In a tape drive, a small carrier fetches the tape by the leader pin in the cartridge and lays it into the take-up hub. You design its hook; 50,000 a year.

Origin: the pivot post's axis, at the tape's mid-height. With the hook shut, x runs to the leader pin; mm.

- Pivot: steel post Ø2. The carrier's body, 12.5 high, sits on it, with a tail 5.3 long and 2.2 wide along x, on which the hook stops.
- A second post, Ø2, is fixed in the hook at (7.68,1.08). A yoke moves it to swing the hook 42° open, toward +y.
- Leader pin: held at (14,0). Necks 1.5 across and 1.1 long, centred at z ±6.9; the tape between them is 12.65 wide and pulls along +x with 0.6 N.
- Hub: Ø44, centred on (5.2,-18), with a pocket 85° wide and its floor at radius 16.6. The hook must lie in the pocket and, with the carrier's body, whose back spans 23° of it, complete the hub's round.
- Height available: 18.

The tape has to pass through the hook, so two fingers hold the pin by its necks, one above the tape and one below. They are 0.9 mm thick and 12.9 mm apart, which leaves 0.25 mm for the tape's width.

Each finger has a notch that opens toward -y, the side to which the hook shuts. A funnel about 3 mm wide leads the neck into a 1.7 mm slot. The tape's pull then draws it 0.7 mm along x, behind a barb, so a taut tape keeps the pin in.

A web joins the fingers. Its outside follows the 22 mm hub radius and its inside the 16.6 mm pocket floor, so over its 24° of the pocket the tape winds on a round. The carrier's body bears the tape over another 23°, and the tape bridges the gaps that are left. The web also lies on the carrier's tail as the stop.

The pivot hole is 2.1 mm, to turn; the other is reamed to 1.98 mm, to grip its post. The part is moulded in PA6-GF30, with two slides for the space between the fingers.

The model, in FreeCAD:

```python
"""Grabber hook."""

from math import atan2, cos, degrees, dist, radians, sin
import FreeCAD as App
import Part
from FreeCAD import Vector


def polar(centre, radius, angle):
    return centre[0] + radius * cos(radians(angle)), centre[1] + radius * sin(radians(angle))


def heading(start, end):
    return degrees(atan2(end[1] - start[1], end[0] - start[0]))


HUB_D = 44
POCKET_R = 16.6
PATH, PATH_R, PARK = (20, 132), 44.5, -50
POST_D = 2
POST_HOLE = 1.98
POST_PITCH = 10
HEEL, PIVOT, NOSE = (polar(PATH, PATH_R, PARK + k * POST_PITCH) for k in (-1, 0, 1))
POST_SPAN = dist(PIVOT, NOSE)
HOOK_L = 14
HOOK_ANGLE = 207
FINGER_W = 4.8
FINGER_T = 0.9
FINGER_GAP = 12.9
TAIL_L = 5.3
WEB_Y = 1.1
SEATED = (5.2, -18)  # the reel's axis, along and across the hook, when the grabber lies in the pocket and its back completes the hub
HEEL_HOLE = polar((0, 0), POST_SPAN, heading(PIVOT, HEEL) - HOOK_ANGLE)

low, step = -FINGER_GAP / 2 - FINGER_T, TAIL_L + 0.4


def post(place, d):
    """Round post, d across, over the full height of the hook."""
    return Part.makeCylinder(d / 2, -2 * low, Vector(place[0], place[1], low))


def prism(points, height):
    """Straight-sided outline, raised from the bottom of the hook."""
    corners = [Vector(x, y, low) for x, y in points]
    outline = Part.makePolygon(corners + corners[:1])
    return Part.Face(outline).extrude(Vector(0, 0, height))


def slot(start, end, width):
    """Round-ended bar, one finger thick, with its end centres at start and end along x."""
    r = width / 2
    a, b = Vector(start, -r, low), Vector(end, -r, low)
    c, d = Vector(end, r, low), Vector(start, r, low)
    outline = Part.Wire([
        Part.LineSegment(a, b).toShape(),
        Part.Arc(b, Vector(end + r, 0, low), c).toShape(),
        Part.LineSegment(c, d).toShape(),
        Part.Arc(d, Vector(start - r, 0, low), a).toShape(),
    ])
    return Part.Face(outline).extrude(Vector(0, 0, FINGER_T))


# a funnel leads the pin in, and the tape's pull draws it behind the barb
funnel = prism(
    [(0.85, 0), (-0.85, 0), (-0.85, -1.3), (-1.7, -2.7), (1.7, -2.7), (0.85, -1.3)],
    FINGER_T,
).translated(Vector(HOOK_L - 0.7, 0, 0))
seat = slot(HOOK_L - 0.7, HOOK_L, 1.7)
finger = slot(0, HOOK_L, FINGER_W).cut(funnel).cut(seat)

web = prism(
    [(3.5, WEB_Y), (step, WEB_Y), (step, -3), (10, -3), (12, 5), (2, 5)],
    -2 * low,
).common(post(SEATED, HUB_D))

result = (
    web.fuse(finger)
    .fuse(finger.translated(Vector(0, 0, FINGER_GAP + FINGER_T)))
    .cut(post(SEATED, 2 * POCKET_R))
    .cut(post((0, 0), POST_D + 0.1))
    .cut(post(HEEL_HOLE, POST_HOLE))
    .removeSplitter()
)
Part.show(result)
```
